Close the lower end of a small gripper's air cylinder and guide the piston rod there.

Datum: the lower face of the body, 38 x 25 mm, centred on a 20 mm bore. Two M3 threads, 6.5 mm deep, lie 14.5 mm either side of the axis along the long side. The rod is 13.94 mm across, hardly loaded sideways, and makes strokes of up to 17 mm. A return spring, 18.4 mm outside and 16 mm inside, stands on this part and presses with up to 25 N. Air acts only above the piston, so this end needs no seal.

Side plates lie flat on both 38 mm faces and run on past this part, so it must not push them apart. A position switch lies flat on one of the 25 mm faces and runs on past this part too, so it must not push that off either. The jaws move 16 mm below the body's face, and any screw heads have to stay above them. Grease is applied at each service. We need 400 a year.

This is a cover and a plain bearing in one, so I choose free-cutting brass C360. A steel rod runs well on it, and no separate bush is needed.

The plate is milled to 37.4 x 24.4 mm, which leaves 0.3 mm on every side, so that the side plates and the switch seat on the body alone. The screw holes let the plate shift by 0.2 mm, and it then still lies 0.1 mm inside the body. A plate of 38 x 24.8 mm could stand out 0.1 mm under a side plate and 0.2 mm under the switch. It is 5 mm thick. With M3 heads 3 mm high below it, the stack is 8 mm, which leaves 8 mm to the jaws.

The rod's hole is 14 mm, 0.06 mm more than the rod, with a small lead-in at the top for assembly. A guide 5 mm long is enough because the rod has almost no side load. The flat ring of metal around the hole is the spring's seat.

Two 3.4 mm holes take the screws. With 25 N from the spring and no air pressure, two M3 are ample.

The part in OpenSCAD (millimetres):

```openscad
// Gripper cap.

$fn = 96;

CLEAR_3 = 3.4;
GRIP = [38, 25];
GRIP_CAP_T = 5;
GRIP_CAP_SCREW_X = 14.5;
WEDGE_ROD = 14;
SIDES = [-1, 1];

gap = 0.3;
corner_r = 2;
lead = 0.3;
eps = 0.01;

module outline() {
    offset(r = corner_r)
        offset(delta = -corner_r)
            square([GRIP.x - 2 * gap, GRIP.y - 2 * gap], center = true);
}

// A through hole down from z = 0; lead: a chamfer at the mouth.
module hole(d, lead = 0) {
    translate([0, 0, -GRIP_CAP_T - eps])
        cylinder(d = d, h = GRIP_CAP_T + 2 * eps);
    if (lead > 0)
        translate([0, 0, -lead])
            cylinder(r1 = d / 2, r2 = d / 2 + lead + eps, h = lead + eps);
}

difference() {
    // stays inside the body though it shifts on its screws
    translate([0, 0, -GRIP_CAP_T])
        linear_extrude(GRIP_CAP_T)
            outline();

    hole(WEDGE_ROD, lead);

    for (s = SIDES)
        translate([s * GRIP_CAP_SCREW_X, 0, 0])
            hole(CLEAR_3);
}
```
